This part is the seat between a welded machine bed and its bolted-on anvil. It is also the reference face from which the rest of the frame is machined, so its top must be flat.

Take the bed's front end as zero. The bed is a steel box section 180 mm wide with a flat top. The anvil's base plate measures 110 x 180 mm and is centred on zero, so half of it hangs out in front. Four M6 bolts hold it, 58 mm apart lengthwise and 140 mm across, also centred on zero. The bed has 10 mm holes under the rear pair for the bolts' tips.

A clamp presses down with 820 N on the centreline, 70 mm ahead of zero. Dry workshop; ten a year.

The load lies ahead of the bed, so the pad has to work as a short bracket as well as a seat. I make it 110 x 180 mm, the full size of the anvil's base.

At the bed's front end the moment is 820 x 70 = 57 N·m. If the pad carried all of it alone, a 7 mm plate would see 57,400 / (180 x 7² / 6) = 39 N/mm². S235 takes that easily and can be welded to the bed.

The outline is cut by laser from thicker plate and welded to the bed. Only then is the top faced, down to 7 mm, to give the reference: the weld's heat would pull a finished face out of flat. Four M6 threads go right through, and 7 mm gives each bolt more than its own diameter of thread. The corners have a 2 mm radius.

CAD program (FreeCAD, mm):

```python
"""Anvil pad."""

import FreeCAD as App
import Part
from FreeCAD import Vector

BEAM_W = 180
SIDE = BEAM_W / 2
ANVIL_PAD_L = 110
ANVIL_PAD_T = 7
ANVIL_BOLTS = (58, 140)
DOWN = Vector(0, 0, -1)


def pattern(a, b):
    """The corners of a rectangle a x b about the origin."""
    return [(i * a / 2, j * b / 2) for i in (-1, 1) for j in (-1, 1)]


def tapped(at, way, m, depth):
    return [Part.makeCylinder(m / 2, depth, p, way) for p in at]


ANVIL_PAD_HOLES = tapped([Vector(x, y, ANVIL_PAD_T) for x, y in pattern(*ANVIL_BOLTS)], DOWN, 6, ANVIL_PAD_T)
thickness = ANVIL_PAD_T

part = Part.makeBox(ANVIL_PAD_L, BEAM_W, thickness, Vector(-ANVIL_PAD_L / 2, -SIDE, 0))
upright = [e for e in part.Edges if abs(e.BoundBox.ZLength - thickness) < 0.01]
part = part.makeFillet(2, upright)

result = part.cut(ANVIL_PAD_HOLES)
Part.show(result)
```
